A bathing prosthesis has a bare metal shin. Round it goes a hollow, soft leg that floods in water; this part is its main layer.

- Finished outside, from the wearer's scan, depth × width at height above the ground: 135 × 116 mm at 404, 90 × 84 at 215, 83 × 68 at 145.
- A 0.9 mm coloured skin covers it. A 0.5 mm knit lines it up to 444 mm.
- Top: it surrounds a smooth nylon socket, 130 × 112 mm at 456 mm, and must hold 5 kPa of suction there, yet slide off for service.
- Bottom: it must stay on a rubber foot, whose rim is 59 mm up at the heel, and turn up by hand to bare the ankle. A drain slot on the foot's inner side, 4 to 52 mm up, must stay open for 30 mm.
- Air must escape near the socket's end, 270 mm up.
- It keeps its shape with nothing behind it.
- 600 a year, each to measure.

One layer has to be soft at both ends and firm between them, so its thickness does the work. Silicone is moulded over the knit on a mandrel, which is split because the ankle is narrower than what lies above and below. The layer is about 1.6 mm thick at the top, up to 4.6 mm behind the shin, where nothing supports it, and 0.6 mm at the cuff's edge, which has to turn up.

Inside the top, above the knit, runs a level bead 2.2 mm high. Its crest is 1.4 mm a side smaller than the socket, so it is stretched on: that seals and holds without glue. Its sealing pressure has to be tested.

The cuff is shaped turned down and 1 mm a side smaller than the foot, so it grips. Its edge lies 40 mm up at the heel and rises toward the instep, which leaves 38 mm of the drain slot open.

A 30 mm slit at 272 mm on the inner calf lets air out. It is cut with a knife, so its lips close and hardly show.

CAD program (build123d, mm):

```python
"""Sleeve body. Opaque silicone, whose thickness gives a soft top, a stiff middle and a soft cuff. Its bead seals on the socket,
so that the wearer's knee sleeve holds suction whether it lies over the sleeve's top or under it, on the socket itself."""

import functools
import math
from build123d import *

sleeve_rows = [
    (535, 14, 134, 51, 3, 3), (502, 7, 135, 56, 3, 3), (470, -3, 131, 59, 3, 3), (438, -15, 123, 59, 3.5, 3),
    (404, -21, 114, 58, 6, 3), (360, -15, 111, 56, 6, 3), (312, -6, 108, 54, 6, 3.5), (262, 3, 103, 49, 6, 4),
    (215, 9, 99, 42, 6, 5.5), (176, 11, 97, 37, 6, 5.5), (145, 13, 96, 34, 5, 4),
]
cuff_rows = [
    (121, 121, 123, 124, 125, 13, 96, 34, 2, 4, 3.5), (105, 105, 109, 111, 113, 12, 97, 35, 2, 3.5, 3.5),
    (92, 92, 97, 100, 102, 11, 102, 35, 2.1, 3.5, 3.5), (81, 81, 86, 90, 93, 10, 109, 35, 2.2, 3, 3.5),
    (70, 70, 76, 81, 84, 9, 117, 35, 2.3, 3, 3), (60, 60, 66, 72, 76, 8, 124, 34, 2.5, 3, 2.5),
    (50, 50, 56, 64, 69, 7, 130, 33, 2.8, 3, 2), (40, 40, 47, 57, 63, 6, 136, 33, 3, 2, 2),
]
cuff_grip = 1  # where the rows run into the foot shell, the cuff follows the shell, and is so much smaller all round
seal_z, seal_root, seal_crest, seal_height = 456, 8, 2, 2.2  # the bead runs level round the inside, under the lowest part of the brim
ring_points, ring_start = 24, 60
shin_crest = 0.06  # a section is narrower at the shin than at the calf
skin_thickness, stockinette_thickness = 0.9, 0.5
brim_line, brim_radii = [(-30, 467), (12, 472), (63, 557), (124, 476), (145, 456)], (14, 44, 60)
vent_x, vent_z, vent_length, vent_lean = 24, 272, 30, 12  # on the inner side of the calf
vent_width = 0.1  # a knife cut, made when the sleeve is fitted
shell_rows = [
    (0, -5, 5, 10, 18, 14), (1, -12, 12, 5, 25, 14), (3, -18, 18, 3, 32, 15), (7, -24, 24, 1, 42, 16),
    (13, -29, 29, 0, 55, 17), (21, -32, 32, 0, 69, 18), (33, -34, 34, 0, 84, 19), (50, -35, 34, 0, 95, 20),
    (75, -36, 34, 1, 99, 20), (100, -38, 35, 3, 91, 20), (119, -40, 36, 4, 78, 20), (132, -41, 37, 4, 68, 20),
    (147, -43, 39, 3, 59, 19), (161, -45, 41, 1, 52, 19), (176, -47, 43, 0, 46, 18), (190, -48, 44, 0, 41, 18),
    (205, -46, 44, 0, 36, 18), (218, -41, 42, 2, 31, 17), (229, -33, 39, 5, 27, 17), (237, -21, 34, 9, 24, 17),
    (241, -6, 26, 13, 21, 17),
]
shell_fullness = (2.3, 3.2)  # above and below the widest line; 2 is an ellipse
instep_shift = 0.2  # the crest of the instep lies toward the big toe
rim_line = [(0, 59), (88, 63), (140, 87)]
sole_flat = 0.5


def sin(degrees):
    return math.sin(math.radians(degrees))


def cos(degrees):
    return math.cos(math.radians(degrees))


def refined(rows):
    """The rows, with one more on a smooth curve between each two."""
    beyond = lambda a, b: [2 * u - v for u, v in zip(a, b)]
    long = [beyond(rows[0], rows[1]), *rows, beyond(rows[-1], rows[-2])]
    middles = [tuple((9 * (b + c) - a - d) / 16 for a, b, c, d in zip(*long[k : k + 4])) for k in range(len(rows) - 1)]
    return [row for pair in zip(rows, middles) for row in pair] + [rows[-1]]


ring_angles = [ring_start + 360 * j / ring_points for j in range(ring_points)]
sleeve_sections = refined([(*(z,) * 5, rear, front, half, 2, *walls) for z, rear, front, half, *walls in sleeve_rows] + cuff_rows)
fine_shell_rows = refined(refined(refined(shell_rows)))


def leg_ring(heights, rear, front, half, fullness=2):
    """Points round the leg, on a ring that waves through five heights from rear to front."""
    share = (0.5, 1, 1, 1, 0.5)
    waves = [share[k] / 2 * sum(share[i] * z * cos(45 * k * i) for i, z in enumerate(heights[::-1])) for k in range(5)]
    reach = lambda a: (abs(cos(a)) ** fullness + abs(sin(a)) ** fullness) ** (-1 / fullness)
    return [Vector((rear + front) / 2 + (front - rear) / 2 * reach(a) * cos(a), half * reach(a) * sin(a) * (1 - shin_crest * cos(a)),
                   sum(wave * cos(k * a) for k, wave in enumerate(waves))) for a in ring_angles]


def inset(rings, depth):
    """Rings, from the top down, moved into the wall by depth(ring, point)."""
    moved = []
    for i, ring in enumerate(rings):
        above, below = rings[max(i - 1, 0)], rings[min(i + 1, len(rings) - 1)]
        row = []
        for j, point in enumerate(ring):
            up = sum((step.normalized() for step in (above[j] - point, point - below[j]) if step.length), Vector())
            inward = (up if i else Vector(0, 0, 1)).cross(ring[(j + 1) % ring_points] - ring[j - 1]).normalized()
            row.append(point + inward * depth(i, j))
        moved.append(row)
    return moved


def shell_level(point):
    """1 on the foot shell's upper outside, and less within it."""
    a, b = next(pair for pair in zip(fine_shell_rows, fine_shell_rows[1:]) if pair[1][0] > point.X)
    x, outer, inner, sole, top, widest = (u + (v - u) * (point.X - a[0]) / (b[0] - a[0]) for u, v in zip(a, b))
    up, power = (point.Z + sole_flat - widest) / (top - widest), shell_fullness[0]
    across = (2 * point.Y - outer - inner) / (inner - outer) - instep_shift * min(up, 1) ** 4
    return (abs(across) ** power + abs(up) ** power) ** (1 / power)


def over_shell(point, gap):
    """The point, moved out of the foot shell until it stands off by gap."""
    for _ in range(6):
        slope = Vector(*(shell_level(point + step / 2) - shell_level(point - step / 2) for step in (Vector(1, 0, 0), Vector(0, 1, 0), Vector(0, 0, 1))))
        point = point + slope.normalized() * max(gap - (shell_level(point) - 1) / slope.length, 0)
    return point


def sleeve_wall(i, j):
    rear, front = sleeve_sections[i][-2:]
    return rear + (front - rear) * (1 + cos(ring_angles[j])) / 2


@functools.cache
def sleeve_outside():
    rings = [leg_ring(row[:5], *row[5:9]) for row in sleeve_sections]
    return [[over_shell(point, sleeve_wall(i, j) - cuff_grip) if point.Z < rim_line[-1][1] else point for j, point in enumerate(ring)] for i, ring in enumerate(rings)]


def sleeve_rings(under_skin=0.0, over_mandrel=None):
    """A surface within the sleeve's wall: so far under its outside, or so far over its inside."""
    return inset(sleeve_outside(), lambda i, j: under_skin if over_mandrel is None else sleeve_wall(i, j) - over_mandrel)


def ring_at(rings, height):
    """The level ring at a height, between two of the rings; it starts opposite their seam."""
    above, below = next(pair for pair in zip(rings, rings[1:]) if pair[1][0].Z < height)
    ring = [a + (b - a) * ((a.Z - height) / (a.Z - b.Z)) for a, b in zip(above, below)]
    return ring[ring_points // 2 :] + ring[: ring_points // 2]


def hoop(points):
    return Wire([Edge.make_spline(points, periodic=True, parameters=list(range(len(points) + 1)))])


def lofted(rings):
    return Shell.make_loft([hoop(ring) for ring in rings]).face()


def band(first, second):
    return Shell.make_loft([hoop(first), hoop(second)], ruled=True).face()


def wall_between(outer, inner):
    """The solid between two lofted surfaces, closed by a band at each end."""
    return Solid(Shell([lofted(outer), band(outer[-1], inner[-1]), lofted(inner), band(inner[0], outer[0])])).fix()


def above_line(line, radii, top, grow=0.0):
    """All that lies above a line with round corners, seen from the side, or within grow of it."""
    with BuildPart() as cutter:
        with BuildSketch(Plane.XZ):
            with BuildLine():
                FilletPolyline(*line, radius=radii)
                Polyline(line[-1], (line[-1][0], top), (line[0][0], top), line[0])
            make_face()
            if grow:
                offset(amount=grow)
        extrude(amount=100, both=True)
    return cutter.part


def above_brim(grow=0.0):
    return above_line(brim_line, brim_radii, sleeve_rows[0][0] + 30, grow)


def vent_blade():
    with BuildPart() as blade:
        with BuildSketch(Plane.XZ):
            with Locations((vent_x, vent_z)):
                Rectangle(vent_width, vent_length, rotation=vent_lean)
        extrude(amount=-70)
    return blade.part


def seal_bead():
    """The bead inside the sleeve's top, rooted in the body's wall."""
    root, crest = (sleeve_rings(over_mandrel=over) for over in (2 * stockinette_thickness, stockinette_thickness - seal_height))
    corners = [ring_at(rings, seal_z + rise / 2) for rings, rise in ((root, seal_root), (crest, seal_crest), (crest, -seal_crest), (root, -seal_root))]
    return Solid(Shell([band(corners[k - 1], corners[k]) for k in range(len(corners))])).fix()


def sleeve_layer(outer, inner):
    wall, top, vent = wall_between(outer, inner), above_brim(), vent_blade()
    with BuildPart() as layer:
        add(wall)
        add(top, mode=Mode.SUBTRACT)
        add(vent, mode=Mode.SUBTRACT)
    return layer.part


layer, bead = sleeve_layer(sleeve_rings(under_skin=skin_thickness), sleeve_rings(over_mandrel=stockinette_thickness)), seal_bead()
with BuildPart() as body:
    add(layer)
    add(bead)

result = body.part
```
